A 3.5-inch quadcopter needs a propeller that turns clockwise seen from above and gives 5.5 N at 31,000 rpm with no more than 0.055 N m. It is 88.9 mm across. Its datum is the motor's 12 mm seat face, from which a 1.5 mm pin rises 5.4 mm on the axis. Two M2 threads, 5 mm apart about the axis and 3.3 mm deep, take its screws. The next rotor's axis is 103.2 mm away. Propellers hit grass and branches daily and are replaced often, so they must be cheap and should bend before they shatter. 4,000 a year.

Polycarbonate is tough enough to bend on a branch, and moulding makes a cheap spare. Three blades share the thrust within the fixed diameter. The tips pass 14.3 mm from the next propeller.

Spin pulls the blades outward, and thrust bends them upward. A blade of about 0.5 g with its centre at 23 mm radius pulls with 0.0005 x 0.023 x 3,246² = 121 N. Over some 14 mm² near the root that is 9 MPa. Each blade's third of the thrust, 1.83 N, acts some 25 mm outside the hub and bends the root with 46 N mm. On a section modulus of about 2 mm³ that is 23 MPa, before the pull straightens the blade. Together they make 32 MPa, about half of polycarbonate's yield of 60 MPa.

The section has a round nose, 4% camber and a trailing edge of 0.3 mm that thickens toward the hub. The mould leaves that edge at 1.1 mm so that it fills, and the underside is then pared.

The hub is 5.6 mm high, so M2 x 8 screws enter the threads by 2.4 mm. Two cores from below keep its walls even, and a shallow well keeps the gate's scar off the seat face. Thrust and torque are estimates until it runs on a test stand.

CAD program (FreeCAD, mm):

```python
"""Propeller CW."""

import math
import FreeCAD as App
import Part
from FreeCAD import Vector

M2_CLEAR = 2.2
SHAFT_NOSE = 1.5
PROP_D, BLADES, HUB_D, HUB_H, TRAILING_EDGE, CAMBER = 88.9, 3, 12, 5.6, 0.3, 0.04
ROOT_EDGE, ROOT_FADE = 1.8, 21  # the trailing edge thickens toward the hub: what it would be on the axis, and the radius where that ends
PROP_SCREWS = 5  # T mount: a 1.5 mm shaft, and two M2 screws 5 apart
HUB_CORE, GATE_AT, GATE_WELL = 3.4, (3.15, 2.95), 0.6
BLADE_ROWS = [(3.6, 3.2, 4.3, -3.6, 1.8, 1.9), (7.5, 5.1, 5.1, -5.4, 1.2, 1.7), (12, 6.5, 6, -6.6, 0.45, 1.35), (18, 7.2, 6.6, -7.3, 0.4, 1.2), (24, 6.9, 6.3, -6.8, 0.4, 1.15),
              (30, 5.9, 5.3, -6, 0.6, 1.1), (36, 4.4, 4.2, -5.4, 0.9, 1.1), (41, 2.9, 3.4, -5.1, 1.1, 1.1), (45, 1, 2.7, -4.8, 1.2, 1.1)]


def blade_line(row, f, skin=0):
    """A point of a blade's section: f runs from the leading edge (0) to the trailing edge (1); skin is 1 above and -1 below the camber line."""
    r, lead, lead_z, trail, trail_z, thick = row
    half = (thick - (thick - TRAILING_EDGE) * f * f) / 2 * math.sqrt(1 - (1 - f) ** 10)  # a round nose, and a long taper
    least = ROOT_EDGE * (1 - r / ROOT_FADE)
    stock = max(least - 2 * half, 0) if skin < 0 and f > 1 / 3 else 0
    return Vector(r, lead + (trail - lead) * f, lead_z + (trail_z - lead_z) * f + 4 * CAMBER * (lead - trail) * f * (1 - f) + skin * half - stock)


def blade_section(row):
    """A blade's closed section: one curve around the nose, and a straight trailing edge."""
    steps = [k / 10 for k in range(11)]
    upper, lower = Part.BSplineCurve(), Part.BSplineCurve()
    upper.interpolate(Points=[blade_line(row, t * t, 1) for t in steps], Parameters=steps)
    lower.interpolate(Points=[blade_line(row, t * t, -1) for t in steps], Parameters=steps)
    upper.reverse()
    upper.join(lower)
    return Part.Wire([upper.toShape(), Part.makeLine(upper.EndPoint, upper.StartPoint)])


def make_propeller_ccw():
    blade = Part.makeLoft([blade_section(row) for row in BLADE_ROWS], True, False, False, 8)
    blade = blade.common(Part.makeCylinder(PROP_D / 2, 20, Vector(0, 0, -10)))

    hub = Part.makeCone(HUB_D / 2, HUB_D / 2 - 0.1, HUB_H)
    blades = [blade.rotated(Vector(0, 0, 0), Vector(0, 0, 1), k * 360 / BLADES) for k in range(BLADES)]
    part = hub.multiFuse(blades).removeSplitter()

    cuts = [Part.makeCylinder(SHAFT_NOSE / 2 + 0.02, 20, Vector(0, 0, -10))]
    for s in (1, -1):
        cuts.append(Part.makeCylinder(M2_CLEAR / 2, 20, Vector(s * PROP_SCREWS / 2, 0, -10)))
    # Two cores keep the hub's walls even; a well takes the gate's scar, and its twin balances it
    for s in (1, -1):
        cuts.append(Part.makeCone(1.4, 1.3, HUB_H - 1.6, Vector(0, s * HUB_CORE, 0)))
        cuts.append(Part.makeCone(1.3, 1.1, GATE_WELL, Vector(s * GATE_AT[0], s * GATE_AT[1], 0)))
    for tool in cuts:
        part = part.cut(tool)
    return part


result = make_propeller_ccw().mirror(Vector(0, 0, 0), Vector(0, 1, 0))
Part.show(result)
```
